Each door leaf of a small load carrier is a welded steel frame of 30 mm square members. Its outer part reaches over the mudguard, and this member closes that part at the bottom. We need 400 a year.

Datum: the leaf's outer lower corner. There an upright member, which carries the hinges, rises from this one. The lower edge runs level inward for 150 mm. At that point another member leads off, 45 degrees downward. A 1.2 mm steel infill sheet is welded along the upper side.

On a 25 degree slope the sliding load can push a leaf outward with 620 N; assume all of it at the middle of this member. The frame stands in rain and mud, so no open ends.

Its neighbours are 30 mm square, so a 30 mm square tube lets every joint close flush as a mitre. The level-to-upright corner needs 45 degrees. The other joint turns by 45 degrees, so its cut is half that, 22.5. The lower edge is then 150 mm long and the upper about 132. Both ends close against the next tube, and water stays out without caps.

I take a 1.5 mm wall in S235. With 620 N at the middle of 141 mm the bending is 22 Nm, only 15 MPa. Strength would allow less, but the tube must still take a weld to 1.2 mm sheet and to its neighbours without burning through.

There are no holes and no machining: two saw cuts at set angles make the piece, which suits 400 a year and lets the welder place it without measuring. It is powder coated with the finished leaf.

CAD program (OpenSCAD, mm):

```openscad
// Wing bottom rail.
//
// Drawn along z, on its centre line, from the joint with the sloping member (z = 0) to the leaf's outer corner; x points up in the leaf.

$fn = 96;

TUBE = 30;
TUBE_WALL = 1.5;
TUBE_R = 3;
SILL_Z = 705;
FENDER_KNEE_Z = 650;
DOOR_W = 577;
GATE_W = 370;

HALF = TUBE / 2;
WING_FOOT_Z = FENDER_KNEE_Z - 2;

// Mitre angles: half the turn to the sloping member and to the upright hinge stile
START = -45 / 2;
END = -90 / 2;

// Centre line between the two joints
RAIL_START = GATE_W + SILL_Z - WING_FOOT_Z + HALF * tan(START);
RAIL_END = DOOR_W - HALF;

module rounded_square(size, r) {
    offset(r = r)
        square(size - 2 * r, center = true);
}

// Square tube along z with mitred ends.
module square_tube(size, wall, length, start = 0, end = 0) {
    intersection() {
        translate([0, 0, -size])
            linear_extrude(length + 2 * size)
                difference() {
                    rounded_square(size, TUBE_R);
                    rounded_square(size - 2 * wall, TUBE_R - wall);
                }
        // Side view between the mitres
        rotate([90, 0, 0])
            linear_extrude(2 * size, center = true)
                polygon([
                    [-size, -size * tan(start)],
                    [size, size * tan(start)],
                    [size, length + size * tan(end)],
                    [-size, length - size * tan(end)]
                ]);
    }
}

square_tube(TUBE, TUBE_WALL, RAIL_END - RAIL_START, START, END);
```
